A foil mask, 0.05 mm thick, keeps the inked ribbon off the paper. It needs a stiff strip behind it and the same strip in front, so that screws can clamp it without tearing it: 3,000 strips a year.

The rear strip also makes the slot for the ribbon, between a steel cover 360 mm long and the mask. With their springs straight, the print tips stand 0.3 mm proud of that cover, and the ribbon is 0.1 mm thick. The clamped zone is 12 mm high.

On its centreline, from mid-length, four groups are centred at ±43.75 and ±131.25 mm. In each, M3 screws at ±15.6 mm hold the mask. Others at 0 and ±31.25 mm hold the hammers; their heads, 5.7 mm across, sit on the cover and must stay tight when the mask is changed. Ink is everywhere.

The slot sets the thickness: 0.3 mm of tip and 0.1 mm of ribbon make 0.4 mm. The ribbon then just fits between the mask and the tips when their springs are straight.

Changing a mask must not disturb the hammers, so the strip has two kinds of hole. Eight of 3.4 mm take the mask's own screws. Twelve of 6.5 mm pass over the heads of the hammer screws, which stay on the cover and stay tight. In a strip 12 mm high the large holes leave 2.75 mm above and below, enough to keep it in one piece and flat under the screws.

It is 360 mm long, like the cover, and spreads the clamping over the foil so that the screw heads do not pucker it.

The material is stainless steel 304, for the ink, laser cut from rolled strip of the right thickness. Front and rear use the same piece, so it cannot be fitted in the wrong place.

The part in FreeCAD (millimetres):

```python
"""Mask strip. The origin is at mid-length, level with the print tips; the strip's centreline lies 23 mm below it, at y = -23."""

import FreeCAD as App
import Part
from FreeCAD import Vector

HAMMERS = 28
PER_FRET = 7
PITCH = 12.5
HAMMER_L = 17
ROOT_H = 12
SLOT_T = 0.4
COMB_L = 360
SCREW_DROP = HAMMER_L + ROOT_H / 2
HAMMER_XS = [(k - (HAMMERS - 1) / 2) * PITCH for k in range(HAMMERS)]
FRET_XS = HAMMER_XS[PER_FRET // 2::PER_FRET]
FRET_HOLES, MASK_HOLES = [[(u * PITCH, -SCREW_DROP) for u in row] for row in ((-2.5, 0, 2.5), (-1.25, 1.25))]
FRET_SCREWS, MASK_SCREWS = [[(x + u, v) for x in FRET_XS for u, v in row] for row in (FRET_HOLES, MASK_HOLES)]


def mask_layer(length, top, t):
    """It has its own screws and clears the heads of the frets' screws, so a new mask leaves the hammers alone."""
    bottom = -HAMMER_L - ROOT_H
    strip = Part.makeBox(length, top - bottom, t, Vector(-length / 2, bottom, 0))
    holes = [Part.makeCylinder(3.4 / 2, t, Vector(x, y, 0)) for x, y in MASK_SCREWS]
    holes += [Part.makeCylinder(6.5 / 2, t, Vector(x, y, 0)) for x, y in FRET_SCREWS]
    return strip.cut(holes)


result = mask_layer(COMB_L, -HAMMER_L, SLOT_T)
Part.show(result)
```
